- Takes the heat of a drone battery's switching transistors out through the plastic head of the pack.
- Datum: the transistors' flat tops, at the pack's centre; Y runs across the pack.
- Heat: 9 W in hover, with the rotors' wash over the pack. Aim at a rise of about 10 K.
- Soft thermal pad on the transistors: 140 x 25 mm, centred at Y -28.5, 2.5 mm thick when free, to be squeezed to 1.8 mm.
- Head: a step 2.9 mm above the datum, 220.6 mm long, from the front edge at Y -46.7 to Y -11.7. A window of 144 x 27 mm opens over the pad.
- The joint must keep water out, and allow for plastic that expands more than metal.
- Rubber feet at the head's corners reach 13.4 mm above the datum and take knocks; nothing here may stand higher.
- 20,000 a year.

Nine watts at a 10 K rise asks for about 1 W/K. In the wash I reckon with 50 W/m2K, so some 0.02 m2 of surface is needed, and a bare plate of 220 x 34 mm has under half of that.

Fins make up the rest. They are 6 mm high at 5 mm pitch, 14 full-length ones at each end and a row of short ones along the front of the middle. They end 11.4 mm up, 2 mm below the feet. Die casting in A380 forms plate and fins together, with 3 degrees of draft.

Underneath, an island goes down through the window to 1.8 mm above the transistors, which squeezes the pad as asked. Four pips hold the plate 0.5 mm off the step. That gap is filled with an elastic bond, which seals the window and gives way as plastic and metal expand. The island's face stays free of powder coating.

The part in build123d (millimetres):

```python
"""Heat sink. The transistors' flat tops lie at z = 677.6; x and y start at the pack's centre."""

import math
from functools import cache
from build123d import *

Z = Vector(0, 0, 1)
SIDES = (1, -1)
POWER_BOARD_T = 3.2
MANAGER_Z = 672
SINK, SINK_WINDOW, SINK_SEAT, SINK_FINS, SINK_FIELD = (-110, 110, -46, -12), (-72, 72, -42, -15), 680.5, range(42, 108, 5), 38


def at_z(z):
    return Plane.XY.offset(z)


def outline(corners, on=Plane.XY):
    """A sketch through corners (u, v) or (u, v, radius)."""
    points, arcs, ends = [Vector(c[0], c[1]) for c in corners], [], []
    for k, (here, corner) in enumerate(zip(points, corners)):
        r = corner[2] if len(corner) > 2 else 0
        back, ahead = (points[k - 1] - here).normalized(), (points[(k + 1) % len(points)] - here).normalized()
        half = math.radians(back.get_angle(ahead)) / 2
        ends.append((here + back * (r / math.tan(half)), here + ahead * (r / math.tan(half))))
        if r:
            arcs.append(Edge.make_three_point_arc(ends[k][0], here + (back + ahead).normalized() * (r / math.sin(half) - r), ends[k][1]))
    lines = [Edge.make_line(a[1], b[0]) for a, b in zip(ends, ends[1:] + ends[:1])]
    return on * Face(Wire(lines + arcs))


def oblong(u0, u1, v0, v1, r=0, on=Plane.XY):
    return outline([(u0, v0, r), (u1, v0, r), (u1, v1, r), (u0, v1, r)], on)


def disc(d, u=0, v=0, on=Plane.XY):
    return on * (Pos(u, v) * Face(Wire.make_circle(d / 2)))


def pad(sketches, reach, draft=0, mode=Mode.ADD):
    """Extrudes sketches along the vector reach, narrowing by the draft."""
    faces = [f if f.normal_at().dot(reach) > 0 else -f for f in (sketches if isinstance(sketches, list) else [sketches])]
    return extrude(faces, reach.length, taper=draft, mode=mode)


SWITCH_TOP = MANAGER_Z + POWER_BOARD_T + 2.4
PAD_GAP = 1.8
SINK_BOND, SINK_PIPS = 0.5, [(side * 78, y) for side in SIDES for y in (-40, -18)]  # four pips keep the elastic bond under the sink this thick


@cache
def make_heat_sink():
    """Bonded over its window with elastic polyurethane, it takes the switches' heat through the gap pad to the rotors' wash: about 1 W a kelvin."""
    x0, x1, y0, y1 = SINK_WINDOW
    under, top = at_z(SINK_SEAT + SINK_BOND), at_z(SINK_SEAT + SINK_BOND + 2)
    with BuildPart() as sink:
        pad(oblong(*SINK, 1, under), Z * 2, 3)
        pad([disc(6, *at, under) for at in SINK_PIPS], Z * -SINK_BOND, 10)
        pad(oblong(x0 + 0.3, x1 - 0.3, y0 + 0.3, y1 - 0.3, 2, under), Z * (SWITCH_TOP + PAD_GAP - SINK_SEAT - SINK_BOND), 3)
        pad([oblong(side * x - 1.2, side * x + 1.2, SINK[2] + 0.5, SINK[3] - 0.5, 0.8, top) for x in SINK_FINS for side in SIDES], Z * 6, 3)
        pad([oblong(x - 1.2, x + 1.2, SINK[2] + 0.5, SINK[2] + 8, 0.8, top) for x in range(3 - SINK_FIELD, SINK_FIELD, 5)], Z * 6, 3)
    return sink.part


result = make_heat_sink()
```
